This upright carries the lifting links of a dog-grooming table. Heights are from its foot, which stands on a base beam 50 mm wide.

- Two pivot sleeves, 19.9 mm in diameter and 58 mm long, cross it at 380 and 530 mm, centred on its axis. The links run 30.2 mm either side of the mid-plane and must pass freely.
- A ledge 40 mm wide meets the face toward the table's post, from 225 to 255 mm.
- At the bottom of the travel a rubber stop, 50 mm wide and 20 mm deep, comes down to 559.5 mm over that same face. The upright must catch it through a closing cap 3 mm thick.
- Worst bending: 200 N m in the plane of the links, from the lower pivot down.
- Splashed with water and disinfectant.

The yearly need is 2,000.

The bending and the two crossing sleeves call for a closed section with flat sides. I use mild steel box tube, 50 x 50 x 2 mm, sawn, drilled, welded and powder coated.

At 50 mm wide it leaves the 58 mm sleeves standing 4 mm proud each side, which gives room for a weld and keeps the links off the paint. The sleeve holes are 20 mm, through both walls, at 380 and 530 mm. They lie on the neutral axis, so they cost little: 200 N m over about 5,550 mm³ is 36 MPa at the lower hole.

The length is 556.5 mm, so that a 3 mm cap brings the top to the stop's height. From the upper hole's edge to the end there are 16.5 mm, enough for a tube plug that reaches 10 mm in. The stop lands over three of the walls, not on an unsupported cap.

The model, in CadQuery:

```python
"""Column."""

import cadquery as cq

SPINE = (50, 40, 2)
COLUMN = (50, 50, 2)
BEARER = (30, 20, 1.5)
NUT_FLANGE = 1.5
PLUG_CAP = 3
FLOOR_GAP = 40
SPINE_TOP = FLOOR_GAP + SPINE[1]
PIVOT_Z, PIVOT_GAP = 610, 150
SLEEVE_HOLE = 20
TOP_Z = 700
RIM_Z = TOP_Z - BEARER[1] / 2
BEARER_Z = RIM_Z - BEARER[1]
UNDERSIDE = BEARER_Z - BEARER[1] / 2
HEAD_PLATE_T = 4
BUFFER_H = 15
POST_TOP = UNDERSIDE - NUT_FLANGE - HEAD_PLATE_T
COLUMN_TOP = POST_TOP - BUFFER_H - PLUG_CAP


def sawn(section, length):
    """Box tube along +x from the origin."""
    w, h, wall = section
    along_x = (False, True, True)
    bore = cq.Workplane().box(length, w - 2 * wall, h - 2 * wall, centered=along_x).edges("|X").fillet(wall)
    return cq.Workplane().box(length, w, h, centered=along_x).edges("|X").fillet(2 * wall).cut(bore)


length = COLUMN_TOP - SPINE_TOP
first_pivot = PIVOT_Z - PIVOT_GAP - SPINE_TOP

sleeve_holes = (
    cq.Workplane("XZ")
    .pushPoints([(first_pivot + i * PIVOT_GAP, 0) for i in (0, 1)])
    .circle(SLEEVE_HOLE / 2)
    .extrude(COLUMN[0] / 2, both=True)
)

result = sawn(COLUMN, length).cut(sleeve_holes)
```
